A climbing hook's insert must be held in its wrist by a sliding catch that a thumb works from outside. From the insert's axis, the catch sits in a groove of 8.2 mm radius and 2.3 mm height; below follow a 4.7 mm long land of 9.9 mm radius and a journal of 10.96 mm, so a short press toward -x should free the land for turning and only a full 2.6 mm press the journal, while an entering cone with a 9.36 mm end radius should push the catch aside by itself. It runs in a 2.2 mm deep track, under a ring that holds it down against the pull and ends at x = 15.6; springs push it toward +x at (6.7, ±17.8), and two pins at y = ±21.5 wait at x = 5.2 for the second stage; a screw boss stands at x = 17, slots at 5.1 to 10.6 mm on each side of it lead out, and the cap ends at x = 21.2. The pull is 1 kN, the setting chalky and wet, the need 150 a year.

Thin, hard and rustproof: I mill it from stainless 420 and temper it to 34 HRC. The plate is 2 mm thick, which suits both groove and track.

Its round window is 22.6 mm across and shifted 2.6 mm, so at rest its catching edge is 8.7 mm from the axis. That clears the groove's floor by 0.5 mm and reaches 1.2 mm over the land and 2.26 mm over the journal. A press of 1.2 mm therefore frees the land, and one of about 2.3 mm the journal. Wings take the springs, and meet the pins after 1.5 mm, where the thumb feels the step.

A ramp 1.2 mm high opens the edge to 9.9 mm at the top, wide enough to catch the cone's end and be pushed aside. Two legs pass the screw boss and join in a loop 3.1 mm high. It stands 5.2 mm out of the cap, and still 2.6 mm at full press.

CAD program (build123d, mm):

```python
"""Latch."""

from math import sqrt
from build123d import *

BASE = (Align.CENTER, Align.CENTER, Align.MIN)
HANG = (Align.CENTER, Align.CENTER, Align.MAX)
OVAL_W = 45
OVAL_L = 60
TRACK_R = 1.6
LATCH_T, LATCH_REAR, LATCH_REAR_W, LATCH_SIDE_X, LATCH_BODY_W = 2, -14, 11, -2, 28
LATCH_SHOULDER, LATCH_ARM_X, LATCH_STEP, WING_X, WING_W = 12.4, 13, 18.4, 6.7, 2.5
LATCH_WINDOW_D, LATCH_WINDOW_SHIFT, LATCH_RAMP = 22.6, 2.6, 1.2
LOOP_H, LOOP_IN, LOOP_OUT, LOOP_BAR, LOOP_FRONT = 3.1, 5.4, 10.3, 24.7, 26.4
LOOP_ARC_R, LOOP_CORNER_R, LOOP_EDGE_R = 50, 2, 1
LOOP_NOTCH_X, LOOP_NOTCH_W, LOOP_NOTCH_DEPTH = 22.8, 2.5, 1.6
STAGE_Y = 21.5


def nearest(shapes, *points):
    return [shapes.sort_by_distance(Vector(p))[0] for p in points]


def mirrored(half):
    return [*half, *[(x, -y) for x, y in reversed(half)]]


def latch_side(back=0, play=0):
    """Corners of one side of the latch, from its rear to its arm; with its travel and play, those of its track."""
    half, behind = LATCH_BODY_W / 2 + play, WING_X - back - play
    return [(LATCH_REAR - back, LATCH_REAR_W / 2 + play), (LATCH_SIDE_X - back, half), (behind, half), (behind, STAGE_Y + play),
            (WING_X + WING_W, STAGE_Y + play), (WING_X + WING_W, LATCH_SHOULDER + play), (LATCH_ARM_X + play, LOOP_OUT + play)]


def latch_outline():
    side, corner = latch_side(), (LOOP_FRONT - LOOP_ARC_R + sqrt(LOOP_ARC_R ** 2 - LOOP_OUT ** 2), LOOP_OUT)
    with BuildSketch() as outline:
        with BuildLine():
            Polyline(*mirrored([corner, *side[::-1]]))
            ThreePointArc(mirrored([corner])[1], (LOOP_FRONT, 0), corner)
        make_face()
        fillet(nearest(outline.vertices(), *mirrored([corner])), LOOP_CORNER_R)
        fillet(nearest(outline.vertices(), *mirrored(side[:3] + side[4:])), TRACK_R)
    return outline.sketch


def latch_window():
    with BuildSketch() as window:
        with Locations((LATCH_WINDOW_SHIFT, 0)):
            Circle(LATCH_WINDOW_D / 2)
        RectangleRounded(LOOP_BAR, 2 * LOOP_IN, TRACK_R, align=(Align.MIN, Align.CENTER))
    return window.sketch


with BuildPart() as latch:
    extrude(latch_outline(), amount=LOOP_H, dir=(0, 0, 1))
    extrude(latch_window(), amount=LOOP_H, mode=Mode.SUBTRACT)
    with Locations((LATCH_STEP, 0, LATCH_T)):
        Box(OVAL_W, OVAL_L, LOOP_H, align=(Align.MAX, Align.CENTER, Align.MIN), mode=Mode.SUBTRACT)
    with Locations((LATCH_WINDOW_SHIFT, 0, LATCH_T)):
        Cone(LATCH_WINDOW_D / 2, LATCH_WINDOW_D / 2 + LATCH_RAMP, LATCH_RAMP, align=HANG, mode=Mode.SUBTRACT)
    with Locations((LOOP_NOTCH_X, 0)):
        Box(LOOP_NOTCH_W, OVAL_W, LOOP_NOTCH_DEPTH, align=BASE, mode=Mode.SUBTRACT)
    with BuildSketch(Plane.XZ):
        with Locations((LOOP_FRONT - LOOP_EDGE_R, LOOP_H - LOOP_EDGE_R)):
            Rectangle(2 * LOOP_EDGE_R, 2 * LOOP_EDGE_R, align=Align.MIN)
            Circle(LOOP_EDGE_R, mode=Mode.SUBTRACT)
    revolve(axis=Axis((LOOP_FRONT - LOOP_ARC_R, 0, 0), (0, 0, 1)), mode=Mode.SUBTRACT)

result = latch.part
```
